Under a patient's seat, an 8 mm steel plate rests on a turning bearing 200 mm across. Training forces would bend the plate, so it gets a stiffener across the seat, ahead of the bearing's axis and behind it.

- Each stiffener is centred 84 mm from the bearing's axis. Screw heads on the plate reach 60 mm from it.
- A moment of 610 Nm tips the seat forward or back, which is 3.6 kN up or down on each stiffener. It comes in through the plate from the seat's two side rails, 235 mm to either side of the middle.
- The cushion lies 40 mm above the plate.
- The rear one anchors a pelvic belt: M6 screw pairs 28 mm apart, centred 102 mm to either side, 20 mm above the plate, on its rear face. They need threads that stand re-tightening.
- 600 a year; one part number for both places.

Height is what stiffens, and 40 mm is all there is, so I stand a 30 × 40 × 3 mm rectangular tube on edge. It fills the space under the cushion and keeps 9 mm clear of the screw heads.

Half of the 3.6 kN at each side rail, 235 mm from the middle, gives 425 Nm. The tube's 3,930 mm³, with its corners rounded, turn that into 108 MPa even without the plate's help, well within S355. The plate is more stressed just beyond the tube's ends than the tube itself.

The length is 266 mm, which passes the belt's outermost screws by 17 mm. One wall has four 9 mm holes for M6 rivet nuts, since 3 mm of steel is too thin for a lasting thread. Both tubes are drilled alike, and the front one simply leaves its holes unused. Sawing and drilling are the only work before the tube is welded to the plate.

The part in CadQuery (millimetres):

```python
"""Seat beam. Welded across the plate ahead of the bearing's axis and behind it, to carry the training forces to the bearing; the rear one anchors the pelvic belt. The origin is the tube's middle, 20 mm above the plate; -X is toward the seat's rear"""

import cadquery as cq

SIDES = (-1, 1)
FRAME_W = 30
FRAME_H = 40
FRAME_WALL = 3
BEAM_L = 266
LAP_Y = 102
STRAP_SCREWS = (-14, 14)


def box_tube(w, h, wall, radius, length):
    outer = cq.Workplane("XZ").rect(w, h).extrude(length / 2, both=True).edges("|Y").fillet(radius)
    inner = cq.Workplane("XZ").rect(w - 2 * wall, h - 2 * wall).extrude(length / 2, both=True)
    return outer.cut(inner)


beam = box_tube(FRAME_W, FRAME_H, FRAME_WALL, FRAME_WALL, BEAM_L)
holes = (
    cq.Workplane("YZ", origin=(-FRAME_W / 2, 0, 0))
    .pushPoints([(s * LAP_Y + y, 0) for s in SIDES for y in STRAP_SCREWS])
    .circle(9 / 2)
    .extrude(FRAME_WALL)
)

result = beam.cut(holes)
```
